Spare tubing from a laboratory sample changer has to lie on top of the instrument, covered and away from the moving parts. This part makes that covered way.

Datum: middle of the housing's front wall, at the cover's top surface; x right, y to the rear.

- The cover is flat from x -260 to 260 and from y -5 to 201.
- It has M3 threads at x -200, 0 and 200, y 175.
- Two cover screws, at x -255 and 255, y 172, with heads 7.6 mm wide, must stay reachable.
- Tubing enters from the front somewhere between x 150 and 230, through at least 60 mm of width, and leaves at an end.
- Clear height inside: 12 mm or more.
- Hands touch it, and water and solvents may splash it.
- 300 a year.

The tubing needs a long, low channel that opens downward onto the cover. Sheet steel of 1.2 mm, laser-cut and folded, gives this without a tool, and powder coat protects it.

The section is a hat with one foot. The top is 82 mm deep and 15 mm high, which leaves 13.8 mm inside. The front wall simply stands on the cover. Only the rear has a foot, 17 mm deep, with three 3.4 mm holes for the screws, so no fastener shows in front.

The front wall is cut away over 68 mm, from x 157 to 225, and both ends are open. The top sheet runs on flat over the opening, with 1.5 mm reliefs where the bend stops. At the left the foot ends at x -246, clear of the cover screw there; at the right the whole strip ends at x 246, clear of the other. To the right of the opening the front wall is reduced to a short lip. Cut edges are broken by 0.2 mm for the hand. That alone would leave the blank's outside corners square, and they could scratch: worst are the top's free front corner at x 246 and those at the left end, which stands 2 mm past the cover. So all outside corners are rounded to 2 mm in the laser-cut blank.

The part in CadQuery (millimetres):

```python
"""Raised strip."""

import cadquery as cq

CLEAR = {2: 2.4, 2.5: 2.9, 3: 3.4, 4: 4.5, 5: 5.5}  # ISO 273 medium
PANEL_T, PANEL_R = 1.2, 1.5  # covers
PANEL_BEND = PANEL_T + PANEL_R
RELIEF = 1.5
CORNER_R = 2  # on the blank's outside corners
EDGE_BREAK = 0.2  # chamfer on the cut edges; screw holes stay as cut
STRIP_X, STRIP_Y, STRIP_H = (-262, 246), (84, 166), 15
OPENING_X, STRIP_TAB_X, STRIP_TAB_H = (157, 225), 236, 8
STRIP_FOOT, STRIP_SCREW_X = 17, (-200, 0, 200)
STRIP_SCREW_Y = STRIP_Y[1] + 9

front, rear = STRIP_Y


def block(x, y, z):
    """A block between the limits x, y and z."""
    size = [b - a for a, b in (x, y, z)]
    return cq.Workplane("XY").box(*size, centered=False).translate((x[0], y[0], z[0]))


def is_cut_edge(edge):
    """True for the outline of the sheet's faces, but not for bend lines, screw holes and edges across the thickness."""
    if edge.IsClosed() or abs(edge.Length() - PANEL_T) < 0.01:
        return False
    if edge.geomType() == "LINE" and abs(edge.tangentAt(0).x) > 0.99:
        center = edge.Center()
        bend_y = (front + PANEL_BEND, rear - PANEL_BEND, rear + PANEL_R)
        bend_z = (PANEL_BEND, STRIP_H - PANEL_BEND)
        return all(abs(center.y - y) > 0.01 for y in bend_y) and all(abs(center.z - z) > 0.01 for z in bend_z)
    return True


# the bent sheet, drawn in (y, z)
strip = (
    cq.Workplane("YZ")
    .workplane(offset=STRIP_X[0])
    .moveTo(rear + STRIP_FOOT, PANEL_T)
    .lineTo(rear + PANEL_R, PANEL_T)
    .tangentArcPoint((rear, PANEL_BEND), relative=False)
    .lineTo(rear, STRIP_H - PANEL_BEND)
    .tangentArcPoint((rear - PANEL_BEND, STRIP_H), relative=False)
    .lineTo(front + PANEL_BEND, STRIP_H)
    .tangentArcPoint((front, STRIP_H - PANEL_BEND), relative=False)
    .lineTo(front, 0)
    .lineTo(front + PANEL_T, 0)
    .lineTo(front + PANEL_T, STRIP_H - PANEL_BEND)
    .tangentArcPoint((front + PANEL_BEND, STRIP_H - PANEL_T), relative=False)
    .lineTo(rear - PANEL_BEND, STRIP_H - PANEL_T)
    .tangentArcPoint((rear - PANEL_T, STRIP_H - PANEL_BEND), relative=False)
    .lineTo(rear - PANEL_T, PANEL_BEND)
    .tangentArcPoint((rear + PANEL_R, 0), relative=False)
    .lineTo(rear + STRIP_FOOT, 0)
    .close()
    .extrude(STRIP_X[1] - STRIP_X[0])
)

for x0, x1, end in ((*OPENING_X, RELIEF), (STRIP_TAB_X, STRIP_X[1], 0)):
    strip = strip.cut(block((x0, x1), (front, front + PANEL_BEND + 0.8), (0, STRIP_H)))
    strip = strip.union(
        block((x0 + RELIEF, x1 - end), (front, front + 2 * PANEL_BEND), (STRIP_H - PANEL_T, STRIP_H))
    )
strip = strip.cut(block((OPENING_X[1], STRIP_TAB_X), (front, front + PANEL_T), (0, STRIP_H - STRIP_TAB_H)))
strip = strip.cut(
    block((STRIP_X[0], -STRIP_X[1]), (rear - PANEL_T, rear + STRIP_FOOT), (0, PANEL_BEND + 0.8))
)  # clears the cover screw
strip = strip.cut(
    cq.Workplane("XY")
    .pushPoints([(x, STRIP_SCREW_Y) for x in STRIP_SCREW_X])
    .circle(CLEAR[3] / 2)
    .extrude(PANEL_T)
)

middle, lip = PANEL_T / 2, STRIP_H - STRIP_TAB_H
corners = [(x, front, STRIP_H - middle) for x in (OPENING_X[0] + RELIEF, OPENING_X[1] - RELIEF, STRIP_TAB_X + RELIEF, STRIP_X[1])]  # top
corners += [(x, front + middle, z) for x, z in ((STRIP_X[0], 0), (OPENING_X[0], 0), (OPENING_X[1], lip), (STRIP_TAB_X, lip))]  # front wall and lip
corners += [(STRIP_X[0], rear - middle, PANEL_BEND + 0.8)]  # rear wall, above the cover screw
corners += [(x, rear + STRIP_FOOT, middle) for x in (-STRIP_X[1], STRIP_X[1])]  # foot
strip = strip.newObject(
    [strip.edges(cq.selectors.NearestToPointSelector(corner)).val() for corner in corners]
).fillet(CORNER_R)

result = strip.edges().filter(is_cut_edge).chamfer(EDGE_BREAK)
```
